A drone's spray tank hangs between its legs. On one side it rests on two of these, one per leg.

Take the leg's axis, at the height of the support, as datum.
- Leg: a 19.05 mm tube, leaning 16° from upright with its top toward the tank, with a level 3.4 mm cross hole that points at the tank.
- Tank: a level, round socket, 20.2 mm across, whose floor is 26.7 mm from the datum. In the floor is a blind M3 thread.

In a 3 g landing the front support carries about 190 N downward, as the battery sits forward; the rear one carries less. The tank is drawn sideways onto it at assembly, and must come off again for service. Spray and fertiliser run over it. Number needed: 20,000 a year.

The socket asks for a level peg, and the leg leans by 16°, so the part is a collar on the leg with a peg set at that angle.

The peg is 20 mm across and ends on the socket's floor. An M3 bolt goes through a small boss behind the leg, then leg and peg, into the tank's thread. It pulls the tank home and also keeps the collar from sliding or turning. The peg takes the 190 N from the tank, and the bolt passes it on to the leg: about 19 MPa on two shear planes of its 5 mm² core.

Glass-filled nylon resists the liquids and moulds in one shot. The tool opens along the leg, so the peg is hollowed from below, with walls of about 2.4 mm; a solid 20 mm peg would sink and cool slowly. Below the peg's axis the two side walls would thin to a sharp edge 6.3 mm down, which would fill badly. So they end flat 4 mm below the axis, where they are still 1.4 mm thick; only the end wall keeps its full round. The collar is 25 mm across and 27 mm long, with draft from its middle and a lead-in for the tube. Inside the hollow that draft would be wrong above the middle: a collar that narrows upward by 0.6° over 11.5 mm is an undercut of 0.12 mm for the lower half of the tool. So that face leans 1° the other way, from 12.5 mm off the leg's axis at the middle to 12.7 mm at the hollow's top. The bolt's hole is drilled afterwards.

CAD program (CadQuery, mm):

```python
"""Tank plug. A level peg, hollow from below, that stands in a socket of the tank's wall; a bolt through leg and peg draws the tank onto it.
The origin is the datum, but z runs up the leaning leg, so here the peg rises by 16° on its way to the tank, toward -y."""

import math
import cadquery as cq

FINE_DRAFT = 0.6
M3_CLEAR = 3.4
TRACK = 482
LEG_SPLAY = 16
LEG_D = 19.05
COLLAR_D = 25
COLLAR_L = 24
TANK_PLUG_AT = 335
PLUG_D, PLUG_REACH, PLUG_BOSS = 20, 122, 14.5


def tan(degrees):
    return math.tan(math.radians(degrees))


def turned(profile):
    """A profile of (radius, height) corners, revolved about z."""
    return cq.Workplane("XZ").polyline(profile).close().revolve(360, (0, 0), (0, 1))


splay = math.radians(LEG_SPLAY)
PLUG_AXIS = cq.Plane(origin=(0, 0, 0), xDir=(1, 0, 0), normal=(0, -math.cos(splay), math.sin(splay)))  # level, toward the tank
PLUG_L = TRACK / 2 - TANK_PLUG_AT * math.sin(splay) - PLUG_REACH

hollow = PLUG_D / 2 - 2.4
plug = (
    cq.Workplane(PLUG_AXIS)
    .workplane(offset=2)
    .circle(PLUG_D / 2)
    .extrude(PLUG_L - 2)
    .faces("<Y")
    .edges()
    .fillet(1.1)
)

# the side walls end flat, 4 mm below the axis; above the collar's middle its face in the hollow widens upward, to free the tool's lower half
half = [(PLUG_D / 2 + 1, -12), (PLUG_D / 2 + 1, -4), (hollow + 0.14, -4), (hollow - 0.1, hollow)]
points = half + [(-x, y) for x, y in reversed(half)]
section = cq.Sketch().polygon(points + points[:1]).vertices(">Y").fillet(hollow - 0.3)
room = cq.Workplane(PLUG_AXIS).placeSketch(section).extrude(PLUG_L - 2.4)
top = COLLAR_L / 2
room = room.cut(turned([(0, 0), (COLLAR_D / 2, 0), (COLLAR_D / 2 + top * tan(1), top), (0, top)]))
plug = plug.cut(room)

boss = cq.Workplane(PLUG_AXIS).workplane(offset=-PLUG_BOSS).circle(7.5 / 2).extrude(PLUG_BOSS - 8)
plug = plug.union(boss)

# a sleeve on the leg tube, drafted both ways from its middle
low, high = -COLLAR_L / 2, COLLAR_L / 2 + 3
r = COLLAR_D / 2
plug = plug.union(
    turned([(0, low), (r + low * tan(FINE_DRAFT), low), (r, 0), (r - high * tan(FINE_DRAFT), high), (0, high)])
)

# its bore, with a lead-in at each end
r = LEG_D / 2 + 0.05
wide = r + high * tan(0.55)
plug = plug.cut(
    turned([(0, 0.6 - high), (wide, 0.6 - high), (r, 0), (wide, high - 0.6), (wide + 0.6, high), (0, high)])
)
r = (LEG_D + 1.5) / 2
plug = plug.cut(turned([(0, low), (r, low), (r - 1, low + 1), (0, low + 1)]))

# the bolt's hole, drilled after moulding
bore = (
    cq.Workplane(PLUG_AXIS)
    .workplane(offset=-PLUG_BOSS - 0.3)
    .circle(M3_CLEAR / 2)
    .extrude(0.3 + PLUG_BOSS + PLUG_L + 1)
)
result = plug.cut(bore)
```
